In a robot's mast lift, a hardened steel worm drives the lead screw at a tenth of its speed. Design the wheel on the screw. Heights are from the worm's axis.

- Worm: two starts, right-hand, normal module 2, 20° pressure angle, pitch diameter 24, tip diameter 28, shank 18.6; its axis is 32.3 mm from the screw's
- Screw journal: 17 mm, with a 5 mm DIN 6885 key
- Bearing inner rings clamp the wheel at +16 and −16
- The housing's bore is 48 mm. The wheel goes in along it; the worm follows, screwed in along its own axis.
- Torque on the wheel: 3.8 Nm rated, 7.6 Nm peak, at 300 rpm
- Oil bath
- 50 a year

Two starts and a ratio of ten make 20 teeth, on a pitch diameter of 40.6 mm. The peak torque puts 7.6 / 0.0203 = 374 N on them.

A plain helical wheel would touch the worm only at a point. This one is throated: its tips follow a 10 mm radius about the worm's axis and its roots 14.5 mm, so the teeth wrap the worm and touch it along lines. That leaves 0.5 mm at the worm's tips, and the worm's shank passes the throat with 0.7 mm.

Phosphor bronze runs well on hard steel at the 3.8 m/s of sliding here. The face is 14 mm wide. The outside, 46.6 mm, passes the 48 mm bore. A 26 mm hub, 32 mm long, fills the space between the bearings and holds the keyway.

The blank is turned with its throat, and the keyway is broached. For 50 a year the gaps are ball-milled one by one, which needs no special hob.

The model, in build123d:

```python
"""Worm wheel. Throated: its teeth wrap the worm and touch it along lines, so in their oil bath they bear the lift's peak force."""

from math import asin, atan2, cos, degrees, hypot, pi, radians, tan
from build123d import *

WORM_MODULE = 2
WORM_STARTS = 2
WHEEL_TEETH = 20
WORM_PD = 24
LEAD_ANGLE = degrees(asin(WORM_STARTS * WORM_MODULE / WORM_PD))
AXIAL_MODULE = WORM_MODULE / cos(radians(LEAD_ANGLE))  # worm and wheel share the normal module
WHEEL_PD = AXIAL_MODULE * WHEEL_TEETH
WORM_Y = -(WORM_PD + WHEEL_PD) / 2
WORM_LEAD = WORM_STARTS * pi * AXIAL_MODULE
WHEEL_HUB = 16
WHEEL_HUB_R = 13
WHEEL_FACE = 14
WHEEL_KEYWAY = (5.04, 10.8)
WHEEL_R = WHEEL_PD / 2 + 1.5 * WORM_MODULE
THROAT_R, WHEEL_ROOT_R = WORM_PD / 2 - WORM_MODULE, WORM_PD / 2 + 1.25 * WORM_MODULE  # the wheel's tips and roots are curved about the worm's axis
FLANK_FEET = {0: 14, 2: 13.7, 4: 13.2, 6: 13.2, 8: 13.6}  # at each height, the radius of the worm at which the wheel's flank gives way to a round root
DOWN = (Align.CENTER, Align.CENTER, Align.MAX)
FACING = {"+z": ((1, 0, 0), (0, 0, 1)), "-z": ((1, 0, 0), (0, 0, -1)), "-y": ((1, 0, 0), (0, -1, 0)), "+y": ((-1, 0, 0), (0, 1, 0)), "+x": ((0, 1, 0), (1, 0, 0)), "-x": ((0, -1, 0), (-1, 0, 0))}


def at(x=0, y=0, z=0, way="+z"):
    """A place whose z points that way; on an upright face its y points up."""
    return Plane((x, y, z), *FACING[way]).location


def drilled(places, d, depth):
    with Locations(*places):
        Cylinder(d / 2, depth, align=DOWN, mode=Mode.SUBTRACT)


def block(x0, x1, y0, y1, z0, z1, mode=Mode.ADD):
    with Locations(((x0 + x1) / 2, (y0 + y1) / 2, (z0 + z1) / 2)):
        Box(abs(x1 - x0), abs(y1 - y0), abs(z1 - z0), mode=mode)


def outline(points, corner=0, plane=Plane.XY):
    with BuildSketch(plane) as sketch:
        with BuildLine():
            Polyline(*points, close=True)
        make_face()
        if corner:
            fillet(sketch.vertices(), corner)
    return sketch.sketch


def turned(profile, mode=Mode.ADD):
    """Revolves (radius, z) points about z; a third number chamfers that corner."""
    points = []
    for before, p, after in zip([profile[-1], *profile], profile, [*profile[1:], profile[0]]):
        here = Vector(p[:2])
        points += [here + (Vector(q[:2]) - here).normalized() * p[2] for q in (before, after)] if len(p) > 2 else [here]
    revolve(outline(points, plane=Plane.XZ), Axis.Z, mode=mode)


def flank_angle(helix):
    """The 20 degree pressure angle, seen along the axis of a helical wheel."""
    return atan2(tan(radians(20)), cos(radians(helix)))


WORM_ROOT = WORM_PD / 2 - 1.25 * WORM_MODULE
WORM_PLAY = 0.15


def worm_gap(radius):
    """Half the width of the worm's groove."""
    return pi * AXIAL_MODULE / 4 + WORM_PLAY / 2 + (radius - WORM_PD / 2) * tan(flank_angle(LEAD_ANGLE))


def wheel_flank(side, reach, z):
    """The point of the wheel's flank that the worm touches at height z, `reach` from its own axis. At each height the worm is a rack that rolls on the wheel's pitch circle."""
    radius, advance = hypot(reach, z), WORM_LEAD / 2 / pi
    along = advance * atan2(z, reach) + side * worm_gap(WORM_PD - radius)
    slope = advance * z / radius ** 2 + side * tan(flank_angle(LEAD_ANGLE)) * reach / radius
    touch = (reach - WORM_PD / 2) / slope
    return Vector(touch, WORM_Y + reach).rotate(Axis.Z, degrees(2 * (along - touch) / WHEEL_PD))


def wheel_gap():
    """The room between two teeth, on the wheel's -y side."""
    with BuildPart() as part:
        for z in sorted({s * height for height in FLANK_FEET for s in (-1, 1)}):
            foot, depth = ((r ** 2 - z ** 2) ** 0.5 for r in (FLANK_FEET[abs(z)], WHEEL_ROOT_R))
            left, right = ([wheel_flank(side, foot + (WORM_ROOT - foot) * k / 5, z) for k in range(6)] for side in (-1, 1))
            with BuildSketch(Plane.XY.offset(z)):
                with BuildLine():
                    add([Edge.make_spline(flank, parameters=list(range(len(flank)))) for flank in (left, right)])
                    ThreePointArc(left[0], (left[0] + right[0]).normalized() * (-WORM_Y - depth), right[0])
                    Line(left[-1], right[-1])
                make_face()
        loft()
    return part.part


half, gap = WHEEL_FACE / 2, wheel_gap()
with BuildPart() as part:
    turned([(0, -WHEEL_HUB), (WHEEL_HUB_R, -WHEEL_HUB, 0.5), (WHEEL_HUB_R, -half), (WHEEL_R, -half), (WHEEL_R, half), (WHEEL_HUB_R, half), (WHEEL_HUB_R, WHEEL_HUB, 0.5), (0, WHEEL_HUB)])
    Torus(-WORM_Y, THROAT_R, mode=Mode.SUBTRACT)
    with PolarLocations(0, WHEEL_TEETH, 180 / WHEEL_TEETH):
        add(gap, mode=Mode.SUBTRACT)
    drilled([at(z=WHEEL_HUB)], 17.02, 2 * WHEEL_HUB)
    block(-WHEEL_KEYWAY[0] / 2, WHEEL_KEYWAY[0] / 2, 0, WHEEL_KEYWAY[1], -WHEEL_HUB, WHEEL_HUB, Mode.SUBTRACT)  # DIN 6885 keyway

result = part.part
```
